2,000 a year: the guide in which a slab lifter's arm slides out by hand. Lengths count along the arm from a point near the body's corner, positive outward.

The arm is a 40 × 40 mm square tube. Its inner end moves from -60 to 40. The guide is welded between two plates 50 mm apart, whose edge crosses the arm's line at -9.

At 125 a 10 mm pin crosses it from side to side, on the middle of its height, and carries a pad. It passes through a slot in the arm, and stops the arm at both ends of its travel. The pad's housing straddles the guide with 50.6 mm of room. At 150 an M8 lock bolt comes down through the top, from a nut welded there.

With the arm out, a pad at 630 pulls with 1,226 N, across the plates' plane. The work is dusty and wet, so the slide needs play. Our deburring drum takes 300 mm at most.

Plates 50 mm apart outside and a 40 mm arm inside call for a square tube: 50 × 50 × 4.5 mm in S355. Its 41 mm bore leaves 0.5 mm a side, enough for paint and dust, but not for the weld bead inside a common welded tube. Usual tolerances, 0.5 mm on the side and 10% on the wall, could also bring the bore down to 39.6 mm, and the arm would not go in. So the tube must be ordered with its inner bead removed and a bore of at least 41 mm.

It is sawn to 300 mm, the most that the drum takes, and runs from -95 to 205. The inner part gives a long weld between the plates. The outer part still overlaps the extended arm by 165 mm.

The worst bending is at the plates' edge: 1,226 N × 0.639 m = 783 N m. On a section modulus of 10.6 cm³ that is 74 MPa. The lock bolt's hole sees less.

The pin's 10.2 mm holes go through both sides at mid-height, where bending up and down hardly stresses the wall. The lock bolt gets a 9 mm clearance hole in the top wall only. All are drilled in a jig.

The part in CadQuery (millimetres):

```python
"""Arm socket."""

import cadquery as cq

SOCKET, SOCKET_WALL, SOCKET_R, SOCKET_SPAN = 50, 4.5, 7, (-95, 205)
INNER_PAD = 125
LOCK_AT = 150
LOCK_D = 8
PAD_HOLE = 10.2
CLEAR = {3: 3.4, 4: 4.5, 5: 5.5, 6: 6.6, 8: 9, 10: 11, 12: 13.5}  # ISO 273, medium


def tube(w, h, wall, r, plane, length):
    outer = plane.rect(w, h).extrude(length, combine=False).edges("|X").fillet(r)
    inner = (
        plane.rect(w - 2 * wall, h - 2 * wall)
        .extrude(length, combine=False)
        .edges("|X")
        .fillet(r - wall)
    )
    return outer.cut(inner)


socket = tube(
    SOCKET,
    SOCKET,
    SOCKET_WALL,
    SOCKET_R,
    cq.Workplane("YZ", origin=(SOCKET_SPAN[0], 0, 0)),
    SOCKET_SPAN[1] - SOCKET_SPAN[0],
)

pad_hole = (
    cq.Workplane("XZ", origin=(INNER_PAD, SOCKET / 2, 0))
    .circle(PAD_HOLE / 2)
    .extrude(SOCKET)
)
lock_hole = (
    cq.Workplane("XY", origin=(LOCK_AT, 0, SOCKET / 2))
    .circle(CLEAR[LOCK_D] / 2)
    .extrude(-SOCKET_WALL)
)

result = socket.cut(pad_hole).cut(lock_hole)
```
